A robotic hand stands on a table on a short post, and this part is the foot under that post. Datum: centre of the underside.
- The post's foot, 20 x 28 mm, stands on top, centred 45 mm behind the datum. It has one M5 thread in its underside and must be able to turn when its screw is slack.
- The post carries 0.65 kg, with its centre of gravity up to 110 mm behind the post. The stand must not tip when it is not bolted down.
- It can also be bolted from above to four M4 threads in the bench, at x and y = ±78 mm.
- Nothing may stand out below the underside.
- Footprint within 200 x 200 mm; mass 1.1 kg at most.
- Dry, indoors, on view; five a year.

The foot has to hold the hand down by its own weight. The load's centre lies 45 + 110 - 90 = 65 mm outside a plate 180 mm square, which makes 0.65 x 65 = 42 kg mm. A 12 mm plate of 6061-T6 weighs about 0.96 kg and resists with 0.96 x 90 = 86 kg mm, a factor of two. Steel of that size would weigh 2.8 kg.

It is milled from plate. The corners are cut by 14 mm, and above a 4 mm rim the edge slopes in by 10 mm. The bench screws fall on that slope, so each gets an 8.5 mm counterbore down to 3.5 mm above the underside, which gives its head a flat seat all round. The post's M5 screw comes from below in a countersink, so it stays flush. With one screw and no dowel, the post can be turned.

The model, in build123d:

```python
"""Base plate."""

import math
from build123d import *

CLEAR = {1.6: 1.8, 2: 2.2, 2.5: 2.7, 3: 3.4, 5: 5.5}
COUNTERSINK = {1.6: 3.6, 2: 4.4, 5: 10.4}  # ISO 15065
base_w, base_t, base_corner, base_bevel, base_rim = 180, 12, 14, 10, 4
base_hole_at = 78
post_y = -45
Z = Vector(0, 0, 1)
UP = (Align.CENTER, Align.CENTER, Align.MIN)
CUT = Mode.SUBTRACT


def station(z):
    return Plane.XY.offset(z)


def outline(*points, mode=Mode.ADD):
    """A polygon; a third number rounds that corner."""
    if sum(a[0] * b[1] - a[1] * b[0] for a, b in zip(points, points[1:] + points[:1])) < 0:
        points = points[::-1]
    face = Face(Wire.make_polygon([p[:2] for p in points]))
    for p in points:
        if len(p) > 2:
            face = face.fillet_2d(p[2], [face.vertices().sort_by_distance(p[:2])[0]])
    add(face, mode=mode)


def hole(at, way, d, depth, mouth=0):
    """A round hole from at along way; mouth is the diameter of its 90 degree countersink."""
    with Locations(Plane(origin=at, z_dir=way)):
        Cylinder(d / 2, depth, align=UP, mode=CUT)
        if mouth:
            Cone(mouth / 2, d / 2, (mouth - d) / 2, align=UP, mode=CUT)


def sunk_hole(at, way, size, depth):
    hole(at, way, CLEAR[size], depth, COUNTERSINK[size])


def octagon(width, depth, corner):
    w, d = width / 2, depth / 2
    outline((corner - w, -d), (w - corner, -d), (w, corner - d), (w, d - corner), (w - corner, d), (corner - w, d), (-w, d - corner), (-w, corner - d))


base_top_corner = base_corner - base_bevel * (2 - math.sqrt(2))

with BuildPart() as p:
    with BuildSketch():
        octagon(base_w, base_w, base_corner)
    extrude(amount=base_rim)
    with BuildSketch(station(base_rim)):
        octagon(base_w, base_w, base_corner)
    with BuildSketch(station(base_t)):
        octagon(base_w - 2 * base_bevel, base_w - 2 * base_bevel, base_top_corner)
    loft(ruled=True)
    for sx in (-1, 1):
        for sy in (-1, 1):
            hole((sx * base_hole_at, sy * base_hole_at, base_t), -Z, 8.5, base_t - base_rim + 0.5)
            hole((sx * base_hole_at, sy * base_hole_at, 0), Z, 4.5, base_t)
    sunk_hole((0, post_y, 0), Z, 5, base_t)

result = p.part
```
